A floor robot's side brush has a soft rubbery hub with three arms, 120° apart, each holding a tuft of bristles. This part is the hard middle that the hub is moulded round, and it passes the drive to the arms.

Heights are above the floor:
- The hub lies between 3 and 9 mm; its arms leave at 6.3 mm. Tufts begin 15 mm from the axis.
- The shaft comes from above: a 4.4 mm square with its corners turned to 5.7 mm, ending at 6.1 mm. Its shoulder is at 9 mm.
- A 2.2 mm tapping screw enters the shaft from below; its head is 4.2 mm across and 1.83 mm high, and must end level with the hub's underside, within 0.1 mm.
- Torque is 0.03 N m, and 0.1 N m when hair jams the brush.
- Owners change brushes themselves. Wet floors.
- 120,000 a year.

A soft hub alone would round out on a square shaft, so the core is moulded in PA6 with 30% glass.

Its body is 8.8 mm across and fills the hub's full height. The socket is 4.5 mm square and 2.9 mm deep, which gives 0.1 mm of play for changing by hand. From below, a 5 mm recess, 1.8 mm deep, takes the screw's head practically flush. A 1.3 mm floor between recess and socket is what the screw clamps.

Three spokes, 2.6 mm wide and 2.2 mm thick, reach out to 12 mm, into the roots of the soft arms but 3 mm short of the tufts. In a jam each takes about 0.1 N m / 3 / 8.2 mm = 4 N. At the root that bends it with 4 N x 3.8 mm on 2.5 mm³, about 6 MPa. The spokes lock the hub by shape, so the drive doesn't depend on the two plastics bonding. The part divides through the spokes' middle plane, with draft both ways.

The part in CadQuery (millimetres):

```python
"""Brush core. The hard middle of the hub: it takes the shaft's square and the screw, and its spokes drive the soft arms."""

import cadquery as cq

DRAFT = 0.6
SMALL = 2.2  # tapping screws
CLEAR = {SMALL: 2.5}
ARM_Z = 6.3
BRUSH_SQUARE = 4.4

HUB_Z, SHAFT_END, BRUSH_SEAT = (3, 9), 6.1, 4.8

low, high = HUB_Z
parting = cq.Workplane("XY", origin=(0, 0, ARM_Z))

# Drafted away from a parting line on either side.
hub = parting.circle(4.4).extrude(high - ARM_Z, taper=DRAFT).union(
    parting.circle(4.4).extrude(low - ARM_Z, taper=DRAFT)
)
spoke = cq.Sketch().rect(9, 2.6).vertices().fillet(0.8)
spokes = (
    cq.Workplane("XY")
    .polarArray(7.5, 0, 360, 3)
    .placeSketch(spoke)
    .extrude(1.1, both=True, taper=DRAFT)
    .translate((0, 0, ARM_Z))
)

square = (
    cq.Workplane("XY", origin=(0, 0, SHAFT_END))
    .rect(BRUSH_SQUARE + 0.1, BRUSH_SQUARE + 0.1)
    .extrude(high - SHAFT_END)
    .edges("|Z")
    .fillet(0.3)
)
bottom = cq.Workplane("XY", origin=(0, 0, low))

result = (
    hub.union(spokes)
    .cut(square)
    .cut(bottom.circle(5 / 2).extrude(BRUSH_SEAT - low))
    .cut(bottom.circle(CLEAR[SMALL] / 2).extrude(SHAFT_END - low))
)
```
